Fourteen small supports a year, seven for each rover arm, to hold a flat cable that must not creep or chafe.

The cable is a stack of loose flex strips, 25 mm wide and 0.8 mm thick. On three of the seats it runs along a 28 mm tube that carries 0.4 mm of glass tape, and its inner face lies 17 mm from the tube's axis. A fourth seat on the same tube carries a connector by two M1.6 screws 29 mm apart. The other three supports lie on their sides on flat drum faces, where the cable, here only 16 mm wide, leaves through a slot. There they take its pull, and the cable again lies flat across them. All seven supports are glued in place.

A 1 mm bar, 34 mm long, closes each cable seat with two M1.6 x 5 screws, also 29 mm apart. It must grip the strips without crushing them. One shape should serve all seven places, in dust and at -105 °C.

One profile cut from 4 mm aluminium plate does every job: its hollow fits the tube, and its flat side lies on a drum. Laser cutting gives the whole outline without tooling, and the two threads are then cut in a jig. But the laser leaves sharp edges, and the cable crosses two of them, one on each side of the plate at the channel's floor, where they would chafe it. Both are therefore rounded to 0.3 mm with a needle file before the saddle is fitted. The bar's two edges that press on the cable need the same radius, which is asked of its designer.

The hollow has a 14.4 mm radius, for the tube with its tape. Above it the cable rests at 17 mm on 2.6 mm of metal, in a channel 25.4 mm wide. The ears end at 17.6 mm, so the channel is 0.6 mm deep for a 0.8 mm cable. Polyimide and copper do not give by a quarter of their thickness, so it is the bar that bends: it presses on the cable's edges until its ends meet the ears, which from then on share the screws' pull. But on the tube more than half of any further pull would still fall on the cable's edges and could crush them. The screws are therefore tightened only until the bar's ends touch, which takes at most some 40 N each, and are held there by locking compound.

The ears are 5 mm deep. An M1.6 x 5 screw through the 1 mm bar takes 4 mm of thread, with 1.2 mm of metal on each side of it.

The part in build123d (millimetres):

```python
"""Cable saddle."""

from build123d import *

UPPER_D = 28
STRIP_W, LAYER_T, LAYERS = 25, 0.2, 4
STRIP_T = LAYERS * LAYER_T
UPPER_STRIP_AT = 17
SADDLE_T = 4
SADDLE_HOLES = 29
SADDLE_L = 34
TAPE_T = 0.4
SADDLE_FACE = UPPER_STRIP_AT + STRIP_T - 0.2  # the ears stand short of the strip, so that the bar squeezes it
SADDLE_EAR = 5
FLOOR_ROUND = 0.3  # on the two edges that the cable crosses


def outline(*corners, plane=Plane.XY):
    """A flat shape from its corners: (x, y), or (x, y, radius)."""
    with BuildSketch(plane) as shape:
        with BuildLine():
            Polyline(*[c[:2] for c in corners], close=True)
        make_face()
        for x, y, *radius in corners:
            if radius:
                fillet(shape.vertices().sort_by_distance((x, y))[0], radius[0])
    return shape.sketch


seat = UPPER_D + 2 * TAPE_T

face, half, w = SADDLE_FACE, SADDLE_L / 2, STRIP_W / 2 + 0.2
with BuildPart() as block:
    with BuildSketch():
        add(outline((9, -9), (face - SADDLE_EAR, -w), (face - SADDLE_EAR, -half), (face, -half), (face, -w), (UPPER_STRIP_AT, -w), (UPPER_STRIP_AT, w), (face, w), (face, half), (face - SADDLE_EAR, half), (face - SADDLE_EAR, w), (9, 9)))
        Circle(seat / 2, mode=Mode.SUBTRACT)
    extrude(amount=SADDLE_T / 2, both=True)
    fillet([e for e in block.edges().filter_by(Axis.Y) if abs(e.center().X - UPPER_STRIP_AT) < 0.01], FLOOR_ROUND)
    with Locations([Location((face, side * SADDLE_HOLES / 2, 0), (0, 90, 0)) for side in (-1, 1)]):
        Hole(1.6 / 2, SADDLE_EAR)

result = block.part
```
